- Shoe on the leg of a latch. As the head drops, the shoe meets a painted aluminium flange, slides on it and tips the latch open.
- Datum: the root of the steel tang that carries it, which sticks out level.
- Tang: 1.9 thick; 4.3 wide for the first 2.4, then barbs 5.2 wide; tip at 4.6. Behind the root the strip is 5.5 wide, and its shoulders stop the shoe there.
- First touch must come when the tang's middle is 4 above the flange. The latch then turns about 30° while the shoe stays in contact.
- Force under 10 N, once per pallet.
- Must not scratch the paint or click loudly; pushed on by hand, never taken off.
- Dust and oil mist; 3,000 a year.

Polyethylene slides on paint without marking it, and it gives enough to snap over steel barbs. The foot is injection moulded, as a block 10 x 8 x 4.2 mm with a little draft.

Its 8 mm height puts the lower edge 4 mm below the tang's middle, which sets the moment of first touch. The corners are rounded to 3.4 mm, so the contact rolls round the foot as the latch turns and no sharp edge digs in.

The slot is 4.5 x 2.1 mm, with 0.2 mm of play on the tang. The 5.2 mm barbs have to squeeze through it, 0.35 mm on each side. They then open into an oval recess, 6.4 x 2.6 mm, that starts 2 mm from the root. Its floor holds the foot on, with 0.4 mm of play, so no glue or screw is needed.

CAD program (CadQuery, mm):

```python
"""Lock foot; z = 0 is the tang's root, z runs out along the level tang, and y is up."""

import cadquery as cq

LEAD, EASE = 0.5, 0.3  # radii round the outer end's edge, and in the slot's corners
DRAFT = 1.2  # degrees, on castings and mouldings
SHEET = 1.9
NECK_W = 4.3
NECK_L = 2.4
FOOT_W, FOOT_H, FOOT_T, FOOT_R, FOOT_PLAY = 10, 8, 4.2, 3.4, 0.2
FOOT_EYE = (6.4, 2.6)  # oval recess in which the barbs catch

outline = cq.Sketch().rect(FOOT_W, FOOT_H).vertices().fillet(FOOT_R).reset()
slot = (
    cq.Sketch()
    .rect(NECK_W + FOOT_PLAY, SHEET + FOOT_PLAY)
    .vertices()
    .fillet(EASE)
    .reset()
)

foot = (
    cq.Workplane("XY")
    .placeSketch(outline)
    .extrude(FOOT_T, taper=DRAFT)
    .faces(">Z")
    .edges()
    .fillet(LEAD)
)
foot = foot.cut(cq.Workplane("XY").placeSketch(slot).extrude(FOOT_T))
foot = foot.cut(
    cq.Workplane("XY")
    .workplane(offset=NECK_L - 2 * FOOT_PLAY)
    .slot2D(*FOOT_EYE)
    .extrude(FOOT_T, taper=-DRAFT)
)

result = foot
```
